A band saw's lower wheel runs on an axle in a boss, which passes through the housing's 3 mm back wall. The blade pulls the wheel up with 1,764 N. We need a brace behind the wall that keeps the boss from tipping and spreads the load over the wall's width.

x runs right from the stand's middle, y back, z up from the floor. The wall's rear face is at y -14 and runs from x -160 to 247. Caps 2 mm thick will close the brace's ends and must not pass the wall's edges. The boss is 36 mm in diameter, along y at x 25, z 752, and ends at y 48. The blade is at y -92, the boss's front end before the wall.

Its adjusting screws need the space behind y 34. Below, the belt idler's screw reaches z 703; above, the table's support 849. Dusty rooms, 1,500 a year.

The blade's pull twists whatever holds the boss. Taken to the brace's middle at y 6, the moment is 1,764 N x 98 mm = 173 N m, too much to leave to a 3 mm wall alone.

A closed section suits twisting. I use a rectangular S235 tube of 40 x 50 x 2 mm, sawn to 403 mm. By 4A²t/s against st³/3 it is over 300 times as stiff in twist as the same tube slit open. It is welded along the back wall and powder-coated with the frame.

A 36.2 mm hole goes through front and rear walls. The boss is thus held at the tube's rear wall as well as at the housing's wall, about 40 mm apart. The tube is 50 mm high because its rounded corners leave 42 mm flat, enough for the hole; a 40 mm height would leave 32.

Its rear face is at y 26, 8 mm clear of the adjusting screws.

CAD program (FreeCAD, mm):

```python
"""Rear brace, from the middle of its left end, which lies at x -158, y 6, z 752 in the saw.

Here z runs along the tube, to the saw's right; x runs back and y up.
"""

import FreeCAD as App
import Part
from FreeCAD import Vector

TUBE_WALL = 2
COLUMN_X = -160
SIDE_X = 247
TUBE_DEEP = 40
CROSS_H = 50
BRACE_ENDS = (COLUMN_X + TUBE_WALL, SIDE_X - TUBE_WALL)
WHEEL_X = 25
BOSS_HOLE = 36.2


def rounded_bar(w, h, length, r):
    """A bar centred on the z axis, its long edges rounded."""
    bar = Part.makeBox(w, h, length, Vector(-w / 2, -h / 2, 0))
    long_edges = [e for e in bar.Edges if e.BoundBox.ZLength > length / 2]
    return bar.makeFillet(r, long_edges)


def box_tube(w, h, length):
    outer = rounded_bar(w, h, length, 2 * TUBE_WALL)
    inner = rounded_bar(w - 2 * TUBE_WALL, h - 2 * TUBE_WALL, length, TUBE_WALL)
    return outer.cut(inner)


brace = box_tube(TUBE_DEEP, CROSS_H, BRACE_ENDS[1] - BRACE_ENDS[0])
hole = Part.makeCylinder(
    BOSS_HOLE / 2, 2 * TUBE_DEEP, Vector(-TUBE_DEEP, 0, WHEEL_X - BRACE_ENDS[0]), Vector(1, 0, 0)
)

result = brace.cut(hole)
Part.show(result)
```
